The hand-over recess of a storage tower needs its top closed and tied to the frame. Datum: the tower's vertical axis, x forward, y to the sides, heights from the tops of the recess's side walls. All is symmetrical about y = 0.

The walls, 1.5 mm steel, run from (311, 172) to (413, 172) and on to (497, 240); this part lies on them and is never taken off. Across between them stands a hood of the same sheet, from x = 410 to 411.5, its top level with theirs. Behind it a lower ceiling closes the recess and carries equipment, so this part closes the top from the hood forward. In front stands a panel whose outer face runs from (589, 21) to (500, 246), then turns back at 37° to the x axis. It is 1.2 mm thick, and 4 mm foam between it and this part should be squeezed by about 30 %.

Each frame post offers a flat face, square to a line 30° off the x axis, at 400 mm from the axis. Its M4 thread is at (354, 186), 22 mm down. Along the post's middle a rib 14 mm wide stands 16 mm out of that face. Behind x = 395, between y = ±140, equipment must pass from above, and a shutter reaches (319, 168). Each screw point takes about 80 N, of which 50 N may pull off the post. The recess is earthed through its screw points, so bare metal must meet there. 150 a year.

The walls are steel and the joint is never opened, so I weld the lid on and have it painted with them. The ears' faces toward the posts are masked, to keep the earth path bare. It is one piece of DC01 sheet, 2 mm thick, cut by laser and folded.

The front edge follows the panel 4 mm inside its outer face. Less 1.2 mm of sheet, that leaves 2.8 mm for the 4 mm foam, a squeeze of 30 %. The rear edge stands at x = 398 across the middle, so the equipment drops in behind it. Two arms run back beside the opening to the posts and end clear of the shutter's wings.

Each arm ends in an ear folded down 32 mm, turned to lie flat on its post. The ear is 16 mm wide with a 4.5 mm hole, and a small notch beside it keeps the fold from tearing the plate. A pull of 50 N, 22 mm below the plate, bends the ear with 1,100 N mm; over a section modulus of 10.7 mm³ that is 103 MPa, below the steel's yield.

CAD program (build123d, mm):

```python
"""Terminal lid."""

import math
from build123d import *

def local(at, angle, u, t=0):
    """The point u along the direction angle from at, and t to the left of it."""
    c, s = math.cos(math.radians(angle)), math.sin(math.radians(angle))
    return (at[0] + u * c - t * s, at[1] + u * s + t * c)


def polar(r, angle, t=0):
    return local((0, 0), angle, r, t)


def heading(a, b):
    return math.degrees(math.atan2(b[1] - a[1], b[0] - a[0]))


def meet(a, angle_a, b, angle_b):
    """Where the line through a meets the line through b."""
    across = polar(1, angle_b + 90)
    run = ((b[0] - a[0]) * across[0] + (b[1] - a[1]) * across[1]) / math.cos(math.radians(angle_a - angle_b - 90))
    return local(a, angle_a, run)


def shifted(line, d):
    """The same run of straights, d to the left."""
    ways = [heading(a, b) for a, b in zip(line, line[1:])]
    corners = [meet(local(p, a, 0, d), a, local(p, b, 0, d), b) for p, a, b in zip(line[1:], ways, ways[1:])]
    return [local(line[0], ways[0], 0, d), *corners, local(line[-1], ways[-1], 0, d)]


def mirrored(points):
    return [(p[0], -p[1], *p[2:]) for p in points]


def both(half):
    """A run on the +y side, led in by its mirror image."""
    return mirrored(half)[::-1] + list(half)


NOSE = (589, 21)
TRIM_AT, TRIM_ANGLE = (493, 268), 37
TRIM_HALF = 21.5
TRIM_FIN = 44


def trim(u, t):
    return local(TRIM_AT, TRIM_ANGLE, u, t)


FRONT_END = trim(-8, -TRIM_HALF)
FRONT_LINE = both([NOSE, FRONT_END, trim(-TRIM_FIN, -TRIM_HALF)])
POST_R, POST_ANGLES = 400, (30, 66, 102, 162, -162, -102, -66, -30)
POST_SCREW_T = 16
TIER_Z = 218
TIER_H = 375
TIER_SCREW_Z = (50, TIER_H - 50)
TERMINAL_TIER = TIER_Z + 2 * TIER_H
LID_T = 2
LID_Z = 1315
WALL_Y = 172
WALL_KNEE = 413
CLEAR = {2: 2.4, 3: 3.4, 4: 4.5, 5: 5.5, 6: 6.6, 8: 9}
LOW = (Align.CENTER, Align.CENTER, Align.MIN)


def outline(points):
    """A polygon; a third number rounds that corner."""
    with BuildSketch() as sketch:
        Polygon(*[p[:2] for p in points], align=None)
        for x, y, *radius in points:
            if radius:
                fillet(sketch.vertices().sort_by_distance((x, y, 0))[0], radius[0])
    return sketch.sketch


def folded(line, t, r=None):
    """The section of a sheet that lies left of line; its bends have the radius r inside, or one thickness."""
    r = r or t
    left = [(heading(b, c) - heading(a, b)) % 360 < 180 for a, b, c in zip(line, line[1:], line[2:])]
    other = shifted(line, t)
    near = [line[0], *[(*p, r + t * turn) for p, turn in zip(line[1:], left)], line[-1]]
    far = [other[0], *[(*p, r + t - t * turn) for p, turn in zip(other[1:], left)], other[-1]]
    return outline(near + far[::-1])


def raised(sketch, z0, z1, mode=Mode.ADD, plane=Plane.XY):
    extrude(plane.offset(z0) * sketch, amount=z1 - z0, dir=plane.z_dir, mode=mode)


def boss(d, z0, z1, points=((0, 0),), plane=Plane.XY, mode=Mode.ADD):
    with Locations(*[plane.location * Pos(*p, z0) for p in points]):
        Cylinder(d / 2, z1 - z0, align=LOW, mode=mode)


def holes(d, z0, z1, points=((0, 0),), plane=Plane.XY):
    boss(d, z0, z1, points, plane, Mode.SUBTRACT)


def upright(at, angle):
    """An upright plane through at, whose x runs along angle and whose y is the height; it faces to the right."""
    return Plane((*at, 0), x_dir=(*polar(1, angle), 0), z_dir=(*polar(1, angle - 90), 0))


def post_point(angle, u, t=0):
    return polar(POST_R + u, angle, t)


def terminal_front(inset, t):
    """The nose, and the corner where the front facet meets the line at TRIM_ANGLE that runs t to the left of TRIM_AT."""
    nose = shifted(FRONT_LINE, inset)[3]
    return [nose, meet(nose, heading(NOSE, FRONT_END), trim(0, t), TRIM_ANGLE)]


EAR_ANGLE, EAR_T, EAR_H, EAR_RELIEF = POST_ANGLES[0], (-9, -25), 32, -28
EAR_EDGE = (post_point(EAR_ANGLE, 0, EAR_RELIEF), EAR_ANGLE)  # the plate's edge runs on beside the unfolded ear
t = LID_T
rear = [(*meet(*EAR_EDGE, (0, WALL_Y - 12), 0), 3), (WALL_KNEE - 15, WALL_Y - 30, 10)]
up = False
hole_z = TERMINAL_TIER + TIER_SCREW_Z[1] - LID_Z

root = 2 * t
side = [post_point(EAR_ANGLE, u, v) for u, v in ((45, EAR_T[0]), (root, EAR_T[0]), (root, EAR_T[1]), (root + 2.5, EAR_T[1]), (root + 2.5, EAR_RELIEF))]
with BuildPart() as part:
    raised(outline(both([*terminal_front(4, -23.2), trim(-50, -23.2), *side, *rear])), 0, t)
    ear = folded([(root + 1, 0), (0, 0), (0, EAR_H)][::-1] if up else [(root + 1, t), (0, t), (0, t - EAR_H)], t)
    for s in (1, -1):
        angle = s * EAR_ANGLE
        raised(ear, *sorted(-s * v for v in EAR_T), plane=upright(post_point(angle, 0), angle))
        holes(CLEAR[4], -1, t + 1, [(-s * POST_SCREW_T, hole_z)], upright(post_point(angle, 0), angle + 90))

result = part.part
```
